Design the piece that joins a levelling foot to each corner of a welded machine frame. The foot has an M16 x 2 stem that comes up through an 18 mm hole in a 1.5 mm floor sheet and ends 35.5 mm above the sheet. Its lock nut, 8 mm high, fills the gap between the foot's base and the sheet. The frame's side member, a steel tube 40 mm square with a 2 mm wall, lies on the same sheet, and its open end stands 20 mm from the stem's axis. The machine weighs 210 kg and may rock onto two feet, so one corner can carry about 1.0 kN. We need 800 a year for indoor use.

An M16 thread has a 2 mm pitch, so the tube's own 2 mm wall would hold only one turn. A solid block gives the stem real length. I saw a 40 mm cube from S235 square bar: it matches the tube's height and width, closes its open end, and can be welded to it.

The M16 thread runs right through on the centre line. The stem engages over 35.5 mm, more than twice its diameter, so 1.0 kN is a light load and the foot stays steady. The lock nut leaves no room to screw the stem higher, so on an uneven bench the low corners are raised by screwing their feet out. At 19.5 mm out, 16 mm of stem, one diameter, is still in the thread; that is the limit.

The model, in build123d:

```python
"""Foot block."""

from build123d import *

UP, DOWN, RIGHT, LEFT, BACK, FRONT = (Vector(v) for v in ((0, 0, 1), (0, 0, -1), (1, 0, 0), (-1, 0, 0), (0, 1, 0), (0, -1, 0)))
CUT = Mode.SUBTRACT


def pm(half, middle=0):
    return (middle - half, middle + half)


TUBE = 40


def seat(at, z=UP, x=None):
    """A place with its z along the given way."""
    return Location(Plane(origin=at, x_dir=x if x is not None else BACK if abs(Vector(z).X) > 0.9 else RIGHT, z_dir=z))


def block(xs, ys, zs, mode=Mode.ADD):
    with Locations(Vector(sum(xs), sum(ys), sum(zs)) / 2):
        Box(*(abs(b - a) for a, b in (xs, ys, zs)), mode=mode)


def rods(points, way, d, length, mode=Mode.ADD):
    with Locations(*[seat(p, way) for p in points]):
        Cylinder(d / 2, length, align=(Align.CENTER, Align.CENTER, Align.MIN), mode=mode)


def disc(d, z0, z1, mode=Mode.ADD):
    rods([(0, 0, z0)], UP, d, z1 - z0, mode)


height = TUBE
m = 16

with BuildPart() as part:
    block(pm(TUBE / 2), pm(TUBE / 2), (0, height))
    disc(m, 0, height, CUT)

result = part.part
```
